When our spraying drone is folded, two arm tubes lie one above the other along each side. Spring clips hold them, and this part holds the clips.

Datum: the plane that the clips sit on, upright and facing outward, at the centre of the support behind it. That support is a 15 mm square aluminium tube from the body, cut to whatever length suits and welded on.

The clips sit 18.5 mm below and 53 mm above the datum. Each has a foot 20 mm wide and 14 mm high and one M4 x 6 screw through 1 mm of steel. The upper tube slopes by 3 degrees, so its clip has to be turned to suit. A tube lets go at a pull of 70 N, straight outward.

It is out in the spray. 1,200 a year.

The worst case is pulling out the upper tube: 70 N acts 45.5 mm above the support's edge, or 3.2 N m. A flat bar of 20 x 4 mm has a section modulus of 53 mm³ and sees 60 MPa there, which 6061 carries when it is aged after welding.

The 20 mm width matches the clips' feet. The 4 mm thickness gives an M4 screw more than five turns of thread, enough for 70 N, so no nut is needed behind.

The bar is sawn to 91.5 mm, which leaves 10 mm beyond each hole. There are two tapped holes, 71.5 mm apart, and nothing else. With a single screw at each clip, the upper one can be turned to its tube's slope before it is tightened.

The part in build123d (millimetres):

```python
"""Clip bar. x points outward from the bar's back, and z is the height on the drone: the brief's datum lies at x = 4, y = 0, z = 368.5."""

import math
from build123d import *

REAR_Z, FRONT_Z = 412, 350  # arm axes: the front arms fold under the rear ones
ROOT_X = 158
ROOT_Y = 146
ARM_ANGLE = 42
PIN_OFF, FOLD = 24, 132
ROOT_ROLL = 4
CLIP_BAR = (4, 20, 10)


def tan(angle):
    return math.tan(math.radians(angle))


def rod(start, way, d, length):
    return Solid.make_cylinder(d / 2, length, Plane(start, z_dir=way))


def block(x0, x1, y0, y1, z0, z1):
    return Solid.make_box(x1 - x0, y1 - y0, z1 - z0, Plane((x0, y0, z0)))


def cut(*solids):
    add(list(solids), mode=Mode.SUBTRACT)


CORNERS = [(1, -1), (-1, -1), (1, 1), (-1, 1)]
HAND = [-sx * sy for sx, sy in CORNERS]  # +1: the arm folds anticlockwise and its rotor turns clockwise
ARMS = [Pos(sx * ROOT_X, sy * ROOT_Y, FRONT_Z if sy > 0 else REAR_Z) * Rot(0, 0, sy * (90 - sx * (90 - ARM_ANGLE))) for sx, sy in CORNERS]
ROLLS = [ROOT_ROLL * (sy < 0) for sx, sy in CORNERS]
SEATS = [arm * Rot(hand * roll, 0, 0) for arm, hand, roll in zip(ARMS, HAND, ROLLS)]  # z runs up the hinge pin
HINGES = [seat * Rot(90 - 90 * hand, 0, 0) for seat, hand in zip(SEATS, HAND)]


def way(place, x=0, y=0, z=0):
    return tuple(round(v, 5) for v in ((place * Pos(x, y, z)).position - place.position).normalized())


FOLDED = [hinge * Pos(0, PIN_OFF) * Rot(0, 0, FOLD) * Pos(0, -PIN_OFF) for hinge in HINGES]
STOW_SLOPE = [math.degrees(math.atan(way(arm, 1)[2] / way(arm, 1)[1])) for arm in FOLDED]
STOW_Z = [round(arm.position.Z - arm.position.Y * tan(slope), 1) for arm, slope in zip(FOLDED, STOW_SLOPE)]
CLIP_BAR_Z = (STOW_Z[2] - CLIP_BAR[2], STOW_Z[0] + CLIP_BAR[2])

thick, width, end = CLIP_BAR
with BuildPart() as bar:
    add(block(0, thick, -width / 2, width / 2, *CLIP_BAR_Z))
    cut(*[rod((0, 0, z), (1, 0, 0), 4, thick) for z in STOW_Z[::2]])

result = bar.part
```
